Needed 30,000 times a year, this end housing closes a servo motor behind its 96 mm square stator housing (joint at z = 0, rearward positive), whose 82.05 mm bore is free for 3 mm, with four M5 screws reaching z = 11 at radius 48 mm, 30, 120, 210 and 300°, and a 3.3 mm dowel hole at 46.5 mm, 250°. It guides a sliding bearing, 35 × 11 mm, from z = 13, with a 2 mm spring washer behind pressing 100 N and 143 N across, at 115 °C among splashes; windings 76.4 mm across and their links reach z = 9.5. At 90° a 28 mm square power connector sits 47 mm from the axis at z = 19, on four M3 screws 22.6 mm apart, with four leads, one earthed here; at z = 42 an encoder cover has a 63.97 mm spigot 4 mm long, four M4 screws at radius 37.5 mm, ±37.5 and ±142.5°, and a dowel hole at 250°, and a 16 mm shaft coupling and, at 180°, a 6.1 mm sensor plug pass through.

Three neighbours and a bearing meet in this piece, so I cast it in A356 in a steel die, with 3° of draft on its square sides, and machine the seats and holes. The spigot, 82.02 mm and 1.8 mm high, and the bearing seat are turned in one chucking, so the shaft runs true in the stator.

The seat is 35.03 mm, so that the bearing can slide when shaft and housing grow apart. An O-ring groove in it keeps the outer ring from creeping round. A 4 mm wall with five ribs carries the hub and leaves a ring of room round it for the leads.

A flat pad is milled for the connector, with a 12 mm hole for its leads. A boss beside the hub takes an M4 earth screw. The sensor's plug passes a 7 mm hole in the wall at 180°. At the back a round neck receives the cover's spigot, with a recess for an O-ring, so that the faces close metal to metal.

CAD program (build123d, mm):

```python
"""Rear shield. Its joint with the stator housing, the brief's z = 0, lies at z = 98 here."""

from math import cos, radians, sin, tan
from build123d import *

FRAME = 96
HALF = FRAME / 2
LAND = 29  # half the width of a side, between two corner channels
CHANNEL_R = 7
EDGE_R = 1.5
DRAFT = 1
STOCK = 1
CAST_R, RIB_R = 2, 1.5  # inside corners of castings, and the roots of their ribs
LEAD = 0.5  # lead-in chamfers
PLAY = 0.03
SCREW_R = 48  # circle of the four M5 screws that come through the stator housing
TIE_ANGLE = 30
PITCH = {3: 0.5, 4: 0.7, 5: 0.8, 6: 1}
CORNER_D = 120
REAR_Z = 98
WEB = 4
RIB = 2.5
ROOM_D = 78  # round the coil ends
SPIGOT_D = 82
SPIGOT_H = 1.8
SHELL_SEAL = (83, 1, 1.5, 0.8)  # O-ring bore and cord, groove width and depth
DOWEL_D = 3
DOWEL_IN = 5.5
DOWEL_R = 46.5
DOWEL_ANGLE = 250
DOWEL_TIGHT = 0.02
SWELL = 0.05  # the shrunk-in stack opens the shell's ends by this, so the shields' spigots are that much larger
SENSOR_ANGLE = 180
REAR_DRAFT, SHOULDER_Z = 3, 132
NECK_OD, CAP_Z = 83, 140
PAD_W, PAD_Y = 42, 47
POWER_Z = 117
LEAD_HOLE_D = 12
REAR_BEARING = (15, 35, 11, 21.4)  # 6202
REAR_BEARING_Z, WAVE_H = 111, 2
CREEP_RING = (34.5, 1.5, 2, 1.2)  # keeps the sliding bearing from creeping: O-ring bore and cord, groove width and depth
CREEP_RING_Z = REAR_BEARING_Z + 3
REAR_HUB_D, REAR_HUB_Z, REAR_WALL_Z, REAR_BORE = 43, 109, 125, 27
REAR_RIBS, REAR_RIB_Z = (30, 150, 210, 270, 330), 116
EARTH_R = 30
EARTH_Z = 115
EARTH_BOSS = 9
GROMMET_R, GROMMET_HOLE, GROMMET_SEAT = 27.5, 7, 8.6  # the hole passes the sensor's plug
TIE_THREAD, FOOT_THREAD, CAP_THREAD, EARTH_THREAD = 12.5, 5.5, 8.5, 8.5
CAP_SEAL = (64, 1.5, 2.1, 1.15)  # O-ring bore and cord, width and depth of its recess
CAP_SCREW_R = 37.5
CAP_SCREW_ANGLE = 37.5
CAP_SPIGOT_D = 64
CAP_SPIGOT_H = 4
MARK_D, MARK_R, MARK_ANGLE = 3, 17, 270  # mark on the back of the wall, to which the shaft coupling's slot is turned
FOOT_HOLES = 22.6


def polar(r, angle):
    return r * cos(radians(angle)), r * sin(radians(angle))


def circle_of(r, count, start=0):
    return [polar(r, start + k * 360 / count) for k in range(count)]


def slope(angle, length):
    return length * tan(radians(angle))


def level(z):
    return Plane.XY.offset(z)


def rounded(corners):
    """A face from (x, y, corner radius) points."""
    with BuildSketch() as face:
        Polygon(*[(x, y) for x, y, _ in corners], align=None)
        for radius in {r for _, _, r in corners if r}:
            fillet([face.vertices().sort_by_distance((x, y, 0))[0] for x, y, r in corners if r == radius], radius)
    return face.sketch


def half_section(points):
    """A face of (radius, z) points, to revolve about the axis; a third value rounds that corner."""
    with BuildSketch(Plane.XZ) as face:
        add(rounded([(*point, 0)[:3] for point in points]))
    return face.sketch


def body_outline(edge_r=EDGE_R, inset=0):
    """The square section with a channel at each corner for the mounting bolts."""
    with BuildSketch() as outline:
        Rectangle(FRAME - 2 * inset, 2 * (LAND - inset))
        Rectangle(2 * (LAND - inset), FRAME - 2 * inset)
        fillet([v for v in outline.vertices() if max(abs(v.X), abs(v.Y)) < LAND + 1], CHANNEL_R + inset)
        if edge_r:
            fillet([v for v in outline.vertices() if max(abs(v.X), abs(v.Y)) > HALF - 1], edge_r)
    return outline.sketch


def tapped_hole(d, thread):
    """A blind thread from z = 0 toward +Z, with its tap drill's run-out and point."""
    core, floor = (d - PITCH[d]) / 2, thread + 2 * PITCH[d]
    with BuildPart() as hole:
        revolve(half_section([(0, 0), (d / 2, 0), (d / 2, thread), (core, thread), (core, floor), (0, floor + slope(20, core))]))
    return hole.part


FLIP = Rot(180, 0, 0)
TIE_SCREWS = circle_of(SCREW_R, 4, TIE_ANGLE)
DOWEL, CAP_DOWEL = polar(DOWEL_R, DOWEL_ANGLE), polar(CAP_SCREW_R, DOWEL_ANGLE)
DOWEL_SEAT_D = DOWEL_D - DOWEL_TIGHT
CAP_SCREW_ANGLES = [CAP_SCREW_ANGLE, 180 - CAP_SCREW_ANGLE, 180 + CAP_SCREW_ANGLE, -CAP_SCREW_ANGLE]
CAP_SCREWS = [polar(CAP_SCREW_R, angle) for angle in CAP_SCREW_ANGLES]
FOOT_SCREWS = [(i * FOOT_HOLES / 2, j * FOOT_HOLES / 2) for i in (-1, 1) for j in (-1, 1)]
EARTH = polar(EARTH_R, REAR_RIBS[0])
GROMMET = polar(GROMMET_R, SENSOR_ANGLE)
MARK = polar(MARK_R, MARK_ANGLE)
SEAL_R = SHELL_SEAL[0] / 2 + SHELL_SEAL[1] / 2
REAR_SEAT_R, REAR_SEAT_Z = (REAR_BEARING[1] + PLAY) / 2, REAR_BEARING_Z + REAR_BEARING[2] + WAVE_H  # G7, so that the bearing slides
NECK_SEAT_R = CAP_SPIGOT_D / 2
NECK_SEAT_Z = CAP_Z - CAP_SPIGOT_H - 1
REAR_SEAT = [(REAR_SEAT_R + LEAD, REAR_HUB_Z), (REAR_SEAT_R, REAR_HUB_Z + LEAD), (REAR_SEAT_R, REAR_SEAT_Z), (REAR_BORE / 2 - 1, REAR_SEAT_Z)]
CAP_SEAL_R, CAP_SEAL_Z = NECK_SEAT_R + CAP_SEAL[2], CAP_Z - CAP_SEAL[3]
NECK_SEAT = [(CAP_SEAL_R + 0.3, CAP_Z), (CAP_SEAL_R, CAP_Z - 0.3), (CAP_SEAL_R, CAP_SEAL_Z), (NECK_SEAT_R + 0.3, CAP_SEAL_Z),
             (NECK_SEAT_R, CAP_SEAL_Z - 0.3), (NECK_SEAT_R, NECK_SEAT_Z), (NECK_SEAT_R - 2, NECK_SEAT_Z)]


def spigot(d, face_z, height):
    """A spigot that stands on a face: toward +Z if its height is positive."""
    r, tip = d / 2, face_z + height
    return [(r - LEAD, tip), (r, tip - LEAD * height / abs(height)), (r, face_z), (CORNER_D / 2, face_z)]


REAR_SPIGOT = spigot(SPIGOT_D + SWELL - PLAY, REAR_Z, -SPIGOT_H)


def outside_cut(path, inner_r, beyond_z):
    """What turning takes off an end: the face from inner_r outward, then the path."""
    return half_section([(inner_r, beyond_z), (inner_r, path[0][1]), *path, (path[-1][0], beyond_z)])


def inside_cut(path, outer_r, beyond_z):
    """What boring takes out: the face from outer_r inward, then the path."""
    return half_section([(0, beyond_z), (outer_r, beyond_z), (outer_r, path[0][1]), *path, (0, path[-1][1])])


def ribs(angles, inner_r, outer_r, root_z, top_z):
    """Radial ribs that grow from a shield's wall at root_z."""
    with BuildPart() as part:
        with BuildSketch(level(root_z)):
            with Locations([Pos(*polar((inner_r + outer_r) / 2, angle)) * Rot(0, 0, angle) for angle in angles]):
                Rectangle(outer_r - inner_r, RIB + 2 * slope(1.5, abs(top_z - root_z)))
        extrude(amount=top_z - root_z, taper=1.5)
    return part.part


def seal_groove(face_z, into):
    """The O-ring's groove in a shield's face"""
    width, depth = SHELL_SEAL[2:]
    return half_section([(SEAL_R + i * width / 2, face_z + j * into * depth) for i, j in ((-1, 0), (1, 0), (1, 1), (-1, 1))])


def rear_shield_casting():
    front, tip, end = REAR_Z - STOCK, REAR_Z - SPIGOT_H - STOCK, CAP_Z + STOCK
    seat, floor = REAR_SEAT_R - STOCK, REAR_SEAT_Z - STOCK
    wall_back = REAR_WALL_Z + WEB
    with BuildPart() as casting:
        extrude(level(front) * body_outline(0), amount=SHOULDER_Z - front, taper=REAR_DRAFT)
        corners = [e for e in casting.edges() if abs(e.center().Z - (front + SHOULDER_Z) / 2) < 1 and max(abs(e.center().X), abs(e.center().Y)) > HALF - 3]
        fillet(corners, EDGE_R + 0.5)
        fillet(casting.edges().group_by(Axis.Z)[-1], EDGE_R)
        # Spigot and round neck
        revolve(half_section([
            (0, tip), (SPIGOT_D / 2 + STOCK, tip), (SPIGOT_D / 2 + STOCK + 0.1, front), (NECK_OD / 2 + 0.25, SHOULDER_Z - 4),
            (NECK_OD / 2, end), (0, end)]))
        # Pad for the power connector
        with BuildSketch(level(front)):
            with Locations((0, PAD_Y + STOCK + slope(DRAFT, SHOULDER_Z - front))):
                Rectangle(PAD_W + 0.8, 6, align=(Align.CENTER, Align.MAX))
        extrude(amount=SHOULDER_Z - front - 0.5, taper=DRAFT)
        # Room for the coil ends and leads, bearing hub, and room for the coupling
        revolve(half_section([
            (0, tip - 1), (ROOM_D / 2 + 0.1, tip - 1), (ROOM_D / 2 - 0.7, REAR_WALL_Z, CAST_R),
            (REAR_HUB_D / 2 + 0.5, REAR_WALL_Z, CAST_R), (REAR_HUB_D / 2, REAR_HUB_Z - STOCK), (seat, REAR_HUB_Z - STOCK),
            (seat - 0.5, floor, CAST_R), (REAR_BORE / 2, floor), (REAR_BORE / 2 + 0.3, wall_back),
            (CAP_SPIGOT_D / 2 - STOCK - 0.5, wall_back, CAST_R), (CAP_SPIGOT_D / 2 - STOCK, end + 1), (0, end + 1)]), mode=Mode.SUBTRACT)
        add(ribs(REAR_RIBS, REAR_HUB_D / 2 - 1, ROOM_D / 2 + 1, REAR_WALL_Z + 1, REAR_RIB_Z))
        fillet(casting.edges(Select.NEW), RIB_R)
        with Locations((*EARTH, EARTH_Z)):
            Cone(EARTH_BOSS / 2, EARTH_BOSS / 2 + 0.4, REAR_WALL_Z + 1 - EARTH_Z, align=(Align.CENTER, Align.CENTER, Align.MIN))
    return casting.part


PAD = Plane((0, PAD_Y, POWER_Z), x_dir=(0, 0, 1), z_dir=(0, 1, 0))

with BuildPart() as shield:
    add(rear_shield_casting())
    revolve(outside_cut(REAR_SPIGOT, 0, REAR_Z - 4), mode=Mode.SUBTRACT)
    revolve(inside_cut(REAR_SEAT, REAR_HUB_D / 2 + 1, REAR_HUB_Z - 2), mode=Mode.SUBTRACT)
    revolve(inside_cut(NECK_SEAT, HALF, CAP_Z + 2), mode=Mode.SUBTRACT)
    revolve(seal_groove(REAR_Z, 1), mode=Mode.SUBTRACT)
    with Locations(level(CREEP_RING_Z)):
        Cylinder(REAR_SEAT_R + CREEP_RING[3], CREEP_RING[2], mode=Mode.SUBTRACT)
    with Locations(Pos(*MARK, REAR_WALL_Z + WEB) * FLIP):
        Cone(MARK_D / 2, 0, MARK_D / 2, align=(Align.CENTER, Align.CENTER, Align.MIN), mode=Mode.SUBTRACT)
    with Locations((*DOWEL, REAR_Z), (*CAP_DOWEL, CAP_Z)):
        Hole(DOWEL_SEAT_D / 2, DOWEL_IN + 1)
    with Locations((*GROMMET, REAR_WALL_Z)):
        Hole(GROMMET_HOLE / 2, WEB + 1)
    with Locations((*GROMMET, CAP_Z)):
        Hole(GROMMET_SEAT / 2, CAP_Z - REAR_WALL_Z - WEB)
    with Locations([(x, y, REAR_Z) for x, y in TIE_SCREWS]):
        add(tapped_hole(5, TIE_THREAD), mode=Mode.SUBTRACT)
    with Locations((*EARTH, EARTH_Z)):
        add(tapped_hole(4, EARTH_THREAD), mode=Mode.SUBTRACT)
    with Locations([Pos(x, y, CAP_Z) * FLIP for x, y in CAP_SCREWS]):
        add(tapped_hole(4, CAP_THREAD), mode=Mode.SUBTRACT)
    # Connector seat
    with BuildSketch(PAD):
        Rectangle(2 * (POWER_Z - REAR_Z) + 2, FRAME)
    extrude(amount=3, mode=Mode.SUBTRACT)
    with Locations(PAD):
        Hole(LEAD_HOLE_D / 2, PAD_Y - ROOM_D / 2 + 3)
        with Locations([Pos(x, y) * FLIP for x, y in FOOT_SCREWS]):
            add(tapped_hole(3, FOOT_THREAD), mode=Mode.SUBTRACT)

result = shield.part
```
